Needed: the mounting face of a 42 mm square linear actuator, 2,000 a year. A screw of Ø8 slides through its centre. Sizes run forward from the front face of the housing behind it.
- The housing has a Ø37 bore, 2.5 deep, to centre on. Screw heads turn inside it, up to 3 mm behind its face.
- The customer's plate has a 25 H7 bore and takes four M4 screws on a 31 mm square. A guide base above ends at 6.5 and must not touch the plate.
- A Ø15 collar on the screw comes back to 9.5 and must be stopped 0.5 mm later. An overrun may hit with 2 kN.
- Four M2.5 x 30 pan-head screws at ±18 / ±10.5 hold the part, in threads that start 19.4 behind the housing's face. Their Ø5 x 2.1 heads must lie below the plate.
- A 2.5 mm key must reach screws on a 32 mm square behind it, whose heads end 34.5 behind the housing's face.

Both faces need a true centring diameter, so the flange is milled from 6061 square bar, spigot side first.

The body is 7 mm thick, which holds the plate 0.5 mm clear of the guide base. A 2 mm pilot of Ø24.99 brings the stop face to 9. There the collar bears on a ring between Ø9.6 and Ø14.4, about 90 mm², so 2 kN makes 22 MPa. At the back, a spigot of Ø36.97 is 2 mm long and leaves 1 mm to the turning heads.

The M2.5 heads lie in notches 3.3 deep, 1.2 mm below the face, with 6.9 mm of thread engaged. The notches run out through the sides, as a closed pocket would leave a wall of only 0.25 mm.

The M4 holes go right through. They double as the way in for the key, which leans about 1° to reach the wider square.

The model, in FreeCAD:

```python
"""Front flange."""

import FreeCAD as App
import Part
from FreeCAD import Vector

M4 = 4
frame, corner = 42, 2.5
flange_thickness = 7
lead_in = 0.3
long_screw_y = 18
long_screw_z = 10.5
long_hole_d = 2.9
spigot_length = 2
mount_square = 31
pilot_d, pilot_height = 24.99, 2
spigot_d, screw_way_d = 36.97, 9
head_notch_width, head_notch_depth = 5.5, 3.3


def grid(across, up):
    return [(a * across / 2, b * up / 2) for a, b in ((1, 1), (-1, 1), (-1, -1), (1, -1))]


mount_spots = grid(mount_square, mount_square)
long_spots = grid(2 * long_screw_y, 2 * long_screw_z)


def frame_outline():
    h = frame / 2
    c = h - corner
    points = [(h, -c), (h, c), (c, h), (-c, h), (-h, c), (-h, -c), (-c, -h), (c, -h), (h, -c)]
    return Part.Face(Part.makePolygon([Vector(x, y, 0) for x, y in points]))


def through_hole(x, y, d):
    return Part.makeCylinder(d / 2, top + spigot_length + 2, Vector(x, y, -spigot_length - 1))


def head_notch(x, y):
    """A round-ended notch around a long screw's head, open to the side of the frame."""
    r = head_notch_width / 2
    side = 1 if x > 0 else -1
    outer = x + side * head_notch_width
    z = flange_thickness - head_notch_depth
    a, b = Vector(x, y + r, z), Vector(x, y - r, z)
    c, d = Vector(outer, y - r, z), Vector(outer, y + r, z)
    profile = Part.Wire([
        Part.Arc(a, Vector(x - side * r, y, z), b).toShape(),
        Part.LineSegment(b, c).toShape(),
        Part.LineSegment(c, d).toShape(),
        Part.LineSegment(d, a).toShape(),
    ])
    return Part.Face(profile).extrude(Vector(0, 0, head_notch_depth))


top = flange_thickness + pilot_height

flange = frame_outline().extrude(Vector(0, 0, flange_thickness))
spigot_lead = Part.makeCone(spigot_d / 2 - lead_in, spigot_d / 2, lead_in, Vector(0, 0, -spigot_length))
spigot = Part.makeCylinder(spigot_d / 2, spigot_length - lead_in, Vector(0, 0, lead_in - spigot_length))
pilot = Part.makeCylinder(pilot_d / 2, pilot_height - lead_in, Vector(0, 0, flange_thickness))
pilot_lead = Part.makeCone(pilot_d / 2, pilot_d / 2 - lead_in, lead_in, Vector(0, 0, top - lead_in))
flange = flange.multiFuse([spigot_lead, spigot, pilot, pilot_lead]).removeSplitter()

flange = flange.cut(through_hole(0, 0, screw_way_d))
flange = flange.cut(Part.makeCone(screw_way_d / 2, screw_way_d / 2 + lead_in, lead_in, Vector(0, 0, top - lead_in)))
for x, y in mount_spots:
    flange = flange.cut(through_hole(x, y, M4))
for x, y in long_spots:
    flange = flange.cut(through_hole(x, y, long_hole_d))
    flange = flange.cut(head_notch(x, y))

result = flange.removeSplitter()
Part.show(result)
```
